- Catches a removable cabinet panel behind a fixed keeper bar. The panel must snap shut when pushed, and open when a finger draws the latch's slide down.
- Datum: the axis of the M4 thread, 12 mm deep, in the slide's 12 x 12 mm mounting face. That face lies 22.8 mm behind the panel's outer face.
- With the latch shut, the keeper's underside is 16 mm above this axis. The bar is 20 mm high and lies 16 to 22 mm behind the panel's outer face.
- The slide moves 8 mm down against a spring, with about 10 N, and returns by itself.
- The latch's fixed housing ends 0.2 mm in front of the mounting face; the pawl slides across it.
- Load: a 100 N tug on the panel, shared by two latches.
- Indoors, dry. 180 a year.

Two motions set the shape: the slide's 8 mm down, and the panel's push inward. The tip stands 22 mm above the screw, so it overlaps the keeper by 6 mm and clears it by 2 mm when the slide is drawn down.

A ramp 20 mm long and 8 mm high runs inward from the tip. Its far end lies 2 mm below the keeper, so it enters underneath, and the keeper then pushes the slide down. Against 10 N this takes 10 x 8/20 = 4 N at each latch, before friction.

The upright is 3 mm thick and 20 mm wide. A 50 N tug acts about 19 mm above the screw, where the 4.5 mm hole leaves 15.5 mm of width: 50 x 19/(15.5 x 3²/6) = 41 MPa, low for stainless steel.

Stainless 303 mills easily and has no coating for the keeper to rub off. The whole profile is milled from one side of a block.

The model, in CadQuery:

```python
"""Latch pawl. The keeper rides up its ramp and pushes the slide down, so the panel snaps shut."""

import cadquery as cq

LATCH_Z = 643
LATCH_TRAVEL = 8
PAWL_W = 20
PAWL_RAMP = (20, 8)
KEEPER_Z = 685
KEEPER_H = 20
CLEAR = {3: 3.4, 4: 4.5, 5: 5.5, 6: 6.6, 8: 9}

PAWL_T = 3
PAWL_Z = 16

tip, (length, height) = KEEPER_Z - KEEPER_H / 2 - LATCH_Z - PAWL_Z + LATCH_TRAVEL - 2, PAWL_RAMP
under = tip - height - 3

pawl = (
    cq.Workplane("YZ")
    .moveTo(0, -7)
    .lineTo(PAWL_T, -7)
    .lineTo(PAWL_T, under - 4.5)
    .tangentArcPoint((PAWL_T + 4.5, under), relative=False)
    .lineTo(length + 1, under)
    .lineTo(length + 1, tip - height)
    .lineTo(1, tip)
    .lineTo(0, tip)
    .close()
    .extrude(PAWL_W / 2, both=True)
)
pawl = pawl.cut(cq.Workplane("XZ").circle(CLEAR[4] / 2).extrude(-PAWL_T))

result = pawl
```
